Each forearm of a toy warrior robot wears a piece of spiked armour on its outside, so 200,000 are needed a year for 100,000 robots. The left and right arms are mirror images, and each offers two 4.06 mm round holes, 32 mm apart along the forearm; from the arm's seam, the holes are tight between 10 and 7.1 mm, and the arm's flat outer face lies at 12.3 mm, or 12.1 mm round the rear hole. The guard stays on for good, takes the knocks when the robot falls over, and must have no sharp points.

I make the guard the same on both sides of its length, so one mould serves left and right arms. It is an ABS shell with a 1.2 mm skin, about 75 mm long and 49 wide, with a fin that rises 35 mm from the arm's seam.

Two 4.0 mm pegs are cemented in the arm's holes. They are straight only where the holes are tight, and thicken above that toward the skin.

The pegs shouldn't take a knock alone. Round each one stands a cross of ribs, 12 mm long and 1.2 thick, which ends 0.15 mm off the arm's face, or 0.35 mm round the rear hole. The guard gives by that much and then bears on the arm.

The cut that shapes the guard's lower edge spares the pegs and ribs, so that both pegs reach down to 7.1 mm from the seam and both crosses to 12.45 mm. A cut straight across would also take off the rear peg and nearly all of its cross's foot: the peg would end 15.4 mm from the seam at its lowest, 3.3 mm short of the arm, and the guard would hang on the front peg alone, which would lose about 0.4 mm of its tip.

The three spikes on the fin are only 2.6 mm high and have rounded tips. Panel lines are 0.3 mm deep, so the skin keeps 0.9 mm beneath them. Everything opens outward in a plain two-part mould.

The model, in CadQuery:

```python
"""Forearm guard."""

import math
import cadquery as cq

DRAFT = 1.0
RIB_DRAFT = 0.6
SKIN, SKIN_GROOVE = 1.2, 0.3  # the guard's wall, and the depth of its panel lines
RIB = 1.2
SKY = 70  # higher than any moulding
ARM_HALF = 12.6


def both(outline):
    return [outline, [(-x, y) for x, y in outline]]


def stroke(path, width):
    """The outline of a panel line along a path."""
    ways = [cq.Vector(b[0] - a[0], b[1] - a[1]).normalized() for a, b in zip(path, path[1:])]
    sides = [(a + b) * (width / 2 / (1 + a.dot(b))) for a, b in zip(ways[:1] + ways, ways + ways[-1:])]
    left = [(p[0] - s.y, p[1] + s.x) for p, s in zip(path, sides)]
    right = [(p[0] + s.y, p[1] - s.x) for p, s in zip(path, sides)]
    return left + right[::-1]


def shrink(points, by):
    """The outline moved inward."""
    sense = math.copysign(1, sum(a[0] * b[1] - a[1] * b[0] for a, b in zip(points, points[1:] + points[:1])))
    moved = []
    for before, p, after in zip(points[-1:] + points, points, points[1:] + points[:1]):
        a = cq.Vector(p[0] - before[0], p[1] - before[1]).normalized()
        b = cq.Vector(after[0] - p[0], after[1] - p[1]).normalized()
        way = (a + b) * (sense * by / (1 + a.dot(b)))
        moved.append((p[0] - way.y, p[1] + way.x))
    return moved


def rounded(plane, points):
    """A closed outline of lines on a workplane, rounded where a corner has a radius as its third number."""
    path = plane.moveTo(*points[0])
    for before, point, after in zip(points, points[1:], points[2:] + points[:1]):
        if len(point) < 3:
            path = path.lineTo(*point)
            continue
        p, r = cq.Vector(point[0], point[1]), point[2]
        a = (cq.Vector(before[0], before[1]) - p).normalized()
        b = (cq.Vector(after[0], after[1]) - p).normalized()
        half = math.acos(a.dot(b)) / 2
        start, end = p + a * (r / math.tan(half)), p + b * (r / math.tan(half))
        middle = p + (a + b).normalized() * (r / math.sin(half) - r)
        path = path.lineTo(start.x, start.y).threePointArc((middle.x, middle.y), (end.x, end.y))
    return path.close()


def prism(outline, z0, z1, draft, true_at=None):
    """An extrusion that narrows by its draft from z0 to z1; the outline holds at z0, or at true_at."""
    lean = math.tan(math.radians(draft)) * math.copysign(1, z1 - z0)
    level = z0 if true_at is None else true_at
    wires = [
        cq.Wire.makePolygon([cq.Vector(x, y, z) for x, y in shrink(outline, lean * (z - level))], close=True)
        for z in (z0, z1)
    ]
    return cq.Workplane(obj=cq.Solid.makeLoft(wires, True))


def taper(length):
    return abs(length) * math.tan(math.radians(RIB_DRAFT))


def turned(profile, x=0.0, y=0.0, z=0.0):
    """A profile (radius, z) revolved about an upright axis."""
    return rounded(cq.Workplane("XZ", origin=(x, y, z)), profile).revolve(360, (0, 0, 0), (0, 1, 0))


def dome(x, y, z, r, high, foot=0.0):
    """A rivet head or knob of radius r that rises from z, on a shank that goes down to foot."""
    ball = (r * r + high * high) / (2 * high)
    root = r + (z - foot) * math.tan(math.radians(DRAFT))
    return (
        cq.Workplane("XZ", origin=(x, y, 0))
        .moveTo(r, z)
        .threePointArc((math.sqrt(ball * high - high * high / 4), z + high / 2), (0, z + high))
        .lineTo(0, foot)
        .lineTo(root, foot)
        .close()
        .revolve(360, (0, 0, 0), (0, 1, 0))
    )


def spike(x, y, z, r, high):
    return turned([(0, -1), (r + 0.1, -1), (r, 0), (r / 4, high, r / 4), (0, high)], x, y, z)


def rib(x0, x1, y0, y1, tip):
    """A rib that hangs from the inside of a shell down to its tip."""
    return prism([(x0, y0), (x1, y0), (x1, y1), (x0, y1)], tip, SKY, -RIB_DRAFT)


def guard(rows, inset=0.0, full=0.66):
    """A flowing half body, lofted along y through rows (y, half width, height); a fullness of 0.55 is an ellipse and 1 nearly square."""
    sections, lean, base = [], math.tan(math.radians(2 * DRAFT)), -1.0 * (inset > 0)
    for k, (y, half, high) in enumerate(rows):
        a, b = rows[max(k - 1, 0)], rows[min(k + 1, len(rows) - 1)]
        end = (k == 0) - (k == len(rows) - 1)
        half -= inset * math.hypot(1, (b[1] - a[1]) / (b[0] - a[0]))
        high -= inset * math.hypot(1, (b[2] - a[2]) / (b[0] - a[0]))
        rise = high - base

        def spot(x, z):
            return cq.Vector(x, y + end * (inset + lean * z), z)

        arcs = [
            cq.Edge.makeBezier([
                spot(way * half, base),
                spot(way * (half - lean * rise), base + full * rise),
                spot(way * (full * half - lean * rise), high),
                spot(0, high),
            ])
            for way in (-1, 1)
        ]
        sections.append(cq.Wire.assembleEdges([*arcs, cq.Edge.makeLine(spot(-half, base), spot(half, base))]))
    return cq.Workplane(obj=cq.Solid.makeLoft(sections))


GUARD_PEG_AT = (20, 52)
GUARD_PEG_D = 4
GUARD = [(16, 24, 22), (28, 24.5, 24.5), (45, 23.5, 25), (62, 22, 23), (77, 20, 19.5)]
GUARD_FIN = [(2, 9, 34.5), (9, 13, 35), (22, 13.5, 32), (34, 10.5, 28.6), (46, 7, 25.6)]
GUARD_EDGE = [(-2, 33), (6, 25, 12), (25, 13.6), (27.5, 2.5, 6), (40, 2.5, 15), (52, 8, 20), (71, 7.5, 7), (76, 17), (80, 17), (80, -3), (-2, -3)]
GUARD_SLOTS = (31, 37.5, 44, 50.5)

# the outer body with its panel lines
cover = guard(GUARD)
groove_floor = guard(GUARD, SKIN_GROOVE)
for y in GUARD_SLOTS:
    for outline in both([(16, y + 2.5), (28, y - 3), (28, y - 1.9), (16, y + 3.6)]):
        cover = cover.cut(prism(outline, 25, -0.5, RIB_DRAFT, 12).cut(groove_floor))

# the fin and its raised lines
cover = cover.union(guard(GUARD_FIN, 0, 0.75))
fin_relief = guard(GUARD_FIN, -0.7, 0.75)
for outline in both(stroke([(6.3, 3.5), (6.5, 20), (4.3, 37)], 1.3)):
    cover = cover.union(fin_relief.intersect(prism(outline, 22, 52, RIB_DRAFT, 30)))

# the knob and the spikes
cover = cover.union(dome(0, 44, 26, 8, 1.2, 22.5)).union(dome(0, 44, 27.4, 3.6, 1.8, 25))
for y, z in ((11, 34.3), (20, 32.2), (29, 29.6)):
    cover = cover.union(spike(0, y, z, 2.7, 2.6))

# raised rings around the notch
for d in (25, 32):
    ring = cq.Workplane("XY", origin=(0, 76, 5)).circle(d / 2).circle((d - 3) / 2).extrude(25)
    cover = cover.union(guard(GUARD, -0.6).intersect(ring))

# the lower edge is cut together with the room, so that the pegs and gussets stay whole below it
open_ends = [(12, 23.8, 21.1), *GUARD[1:-1], (81, 19.4, 18.5)]
room = (
    guard(open_ends, SKIN)
    .union(guard(GUARD_FIN, SKIN, 0.75))
    .union(dome(0, 43, 24.6, 5.4, 1.2, 20))
    .union(rounded(cq.Workplane("YZ", origin=(-SKY, 0, 0)), GUARD_EDGE).extrude(2 * SKY))
)
r = GUARD_PEG_D / 2
for y in GUARD_PEG_AT:
    room = room.cut(turned([(0, 7.1), (r - 0.3, 7.1), (r, 7.4), (r, 10), (r + taper(SKY), SKY), (0, SKY)], 0, y))
    for a, b in ((6, RIB / 2), (RIB / 2, 6)):
        room = room.cut(rib(-a, a, y - b, y + b, ARM_HALF - 0.15))
cover = cover.cut(room)

# the round notch in the end
notch = cq.Solid.makeCone(10.5, 10.5 + 25 * math.tan(math.radians(DRAFT)), 25, cq.Vector(0, 79, 5))
result = cover.cut(cq.Workplane(obj=notch))
```
